- Closes the right-hand part of an opening in the folded front cover of an extruder; the rest stays open round the feed housing.
- Datum: x along the machine from the drive's end wall, y from the screw's axis toward the rear, z from the floor.
- The opening runs to x 624 and from z 452 to 573. It is to be closed from x 540 on.
- Lies on the cover's inner face, which is at y -153. The cover is 2 mm steel.
- That face is flat only from z 449 to 583; above and below it the sheet bends away.
- No load but a hand's touch. Warm, dry air behind it.
- 120 a year.

This is a flat patch, so a laser-cut rectangle of 2 mm DC01 is enough. It has the cover's own thickness, which makes the weld easy, and it takes the same paint.

It measures 104 x 132 mm. On the right it laps the cover by 20 mm. Above it laps by 9 mm and below by only 2, because the patch must stay on the flat: it runs from z 450 to 582, about 1 mm inside each bend. Any taller and it would ride up on a bend and gape.

The left edge ends at x 540 with nothing behind it, and stays plain.

The model, in CadQuery:

```python
"""Cover filler."""

import cadquery as cq

SHEET = 2
COVER_HALF = 155
COVER_WAIST = 448
COVER_SHOULDER = 585
FEED_WINDOW_X = (340, 624)

FILLER_X = (540, FEED_WINDOW_X[1] + 20)

result = cq.Workplane("XY", origin=(FILLER_X[0], -COVER_HALF + SHEET, COVER_WAIST + 2)).box(
    FILLER_X[1] - FILLER_X[0],
    SHEET,
    COVER_SHOULDER - 3 - (COVER_WAIST + 2),
    centered=False,
)
```
